The rear wall of a snow-clearing robot's welded tub holds 36 kg of counterweights and takes the tow rope, up to 1.5 kN on one eye. With x across from the centreline and z up from the ground, it closes side walls with outer faces at x ±400 and inner faces at ±396, between the floor's underside at z 132 and the tub's top at z 502. Counterweights hang on M12 bolts at x ±372, z 173 and 333, the upper two with tow eyes; a bumper has M6 studs at x ±372 and a 12 mm cable sleeve at x -300, all at z 410, and a body panel is screwed on from outside with M5 at x -350, 0 and 350, z 475, where no nut can be reached; 40 are needed a year.

Towing sets the thickness. The eye bolts stand 24 mm inside the side walls, so 1.5 kN bends the plate with 36 N m. Spread over about 60 mm of width, that is 100 MPa in 6 mm plate. In 4 mm it would be 225 MPa, which leaves hardly anything below the yield of S235.

The plate is a flat laser-cut blank, 800 by 370 mm, with no folds: the walls and floor welded round it hold it square. Its 6 mm also give the three M5 panel screws a full thread, tapped straight into the plate, so they need no nuts behind. Bolts and studs pass through 13.5 and 6.6 mm holes, and the bumper's cable sleeve through one of 12.5 mm.

The part in build123d (millimetres):

```python
"""Stern plate, drawn lying flat: x is across from the centreline, y is the height above the ground (the brief's z), and z runs forward from the plate's rear face."""

from build123d import *

BOTH = (1, -1)
CLEAR = {4: 4.5, 5: 5.5, 6: 6.6, 8: 9, 10: 11, 12: 13.5, 14: 15.5}  # ISO 273 clearance holes
FRONT = 625
SKIRT_Z = 450
TUB = 400
STERN_T = 6
FLOOR_Z = 132
TUB_Z = 502
WEIGHT_Z = 253
STERN_BOLT_X = 372
WEIGHT_BOLT_Z = 80
BUMPER_Z = 410
BUMPER_LEAD_X = -300
ENTRY_D = 12


def facing(point, way):
    """A place at a point, with its z pointing that way."""
    return Plane(origin=point, z_dir=way).location


WEIGHT_BOLTS_AT = [(side * STERN_BOLT_X, way * WEIGHT_BOLT_Z) for way in BOTH for side in BOTH]
BUMPER_STUDS_AT = [(side * STERN_BOLT_X, 0) for side in BOTH]
STERN_SCREWS = [facing((x, FRONT, SKIRT_Z + 25), (0, 1, 0)) for x in (-350, 0, 350)]

with BuildPart() as plate:
    with BuildSketch():
        with Locations((0, (FLOOR_Z + TUB_Z) / 2)):
            Rectangle(2 * TUB, TUB_Z - FLOOR_Z)
        with Locations(*[(place.position.X, place.position.Z) for place in STERN_SCREWS]):
            Circle(5 / 2, mode=Mode.SUBTRACT)
        with Locations((0, WEIGHT_Z)), Locations(*WEIGHT_BOLTS_AT):
            Circle(CLEAR[12] / 2, mode=Mode.SUBTRACT)
        with Locations((0, BUMPER_Z)), Locations(*BUMPER_STUDS_AT):
            Circle(CLEAR[6] / 2, mode=Mode.SUBTRACT)
        with Locations((BUMPER_LEAD_X, BUMPER_Z)):
            Circle(ENTRY_D / 2 + 0.25, mode=Mode.SUBTRACT)
    extrude(amount=STERN_T)

result = plate.part
```
